An inductive sensor on the host machine has to see when a swinging gripper arrives. The gripper and its post are aluminium, a poor target, so a better one is to be added on the post's right side.

Distances are from the gripper's rear face and from its axis:

- Post: flat side reaching 10.8 mm back and 19 mm up, with two M3 threads 5.4 mm back, at heights 5 and 13 mm.
- Gripper's side: flush with the post's, in front of it.
- Upper air elbow: 9 mm hexagon, 8.75 mm ahead and 9.3 mm up, which must stay free to turn.
- Lower elbow: the same hexagon, 4.1 mm ahead and 9.3 mm down.
- Indoor use, no load but its own weight; 300 a year.

With no load to carry, a flat piece of 1.5 mm stainless 304 is enough. It needs no coating and is a better inductive target than aluminium. Laser cutting needs no tool, which suits 300 a year.

The plate is 21.5 mm long and 16.3 mm high. It covers the post's full thickness and runs 10.7 mm forward over the gripper, between heights 1.5 and 17.8 mm, clear of the lower elbow.

The upper elbow stands in its way. A round-ended notch 11 mm wide, open to the front, passes the hexagon, which is 10.4 mm over its corners. That leaves 0.3 mm, so the hexagon can turn. Because the notch is open, the plate also comes off with the elbow in place, once the elbow's branch is swung clear of the screws. Two 3.4 mm holes take the M3 screws, and the outer corners are rounded by 1 mm.

The part in build123d (millimetres):

```python
"""Sensor plate."""

from build123d import *

CLEARANCE = {3: 3.4, 4: 4.5}
UPRIGHT_T = 10.8
PLATE_T, PLATE_L, PLATE_LOW, PLATE_HIGH, PLATE_CORNER = 1.5, 21.5, 1.5, 17.8, 1  # sensor plate; heights over the gripper's axis
PLATE_SCREWS_Y = (5, 13)
PLATE_NOTCH = 11
AIR_Y = 9.3
SHUT_PORT_Z = 8.75
CUT = Mode.SUBTRACT


def sensor_plate_outline():
    """x runs back from the gripper's rear face, y is the height over its axis."""
    with BuildSketch() as outline:
        with Locations((UPRIGHT_T, PLATE_LOW)):
            Rectangle(PLATE_L, PLATE_HIGH - PLATE_LOW, align=(Align.MAX, Align.MIN))
        with Locations((-SHUT_PORT_Z - PLATE_L / 2, AIR_Y)):  # clears the upper elbow
            SlotCenterToCenter(PLATE_L, PLATE_NOTCH, mode=CUT)
        fillet(outline.vertices().group_by(Axis.X)[0] + outline.vertices().group_by(Axis.X)[-1], PLATE_CORNER)
    return outline.sketch


with BuildPart() as plate:
    extrude(sensor_plate_outline(), amount=PLATE_T)
    with Locations(*[(UPRIGHT_T / 2, y, PLATE_T) for y in PLATE_SCREWS_Y]):
        Hole(CLEARANCE[3] / 2)

result = plate.part
```
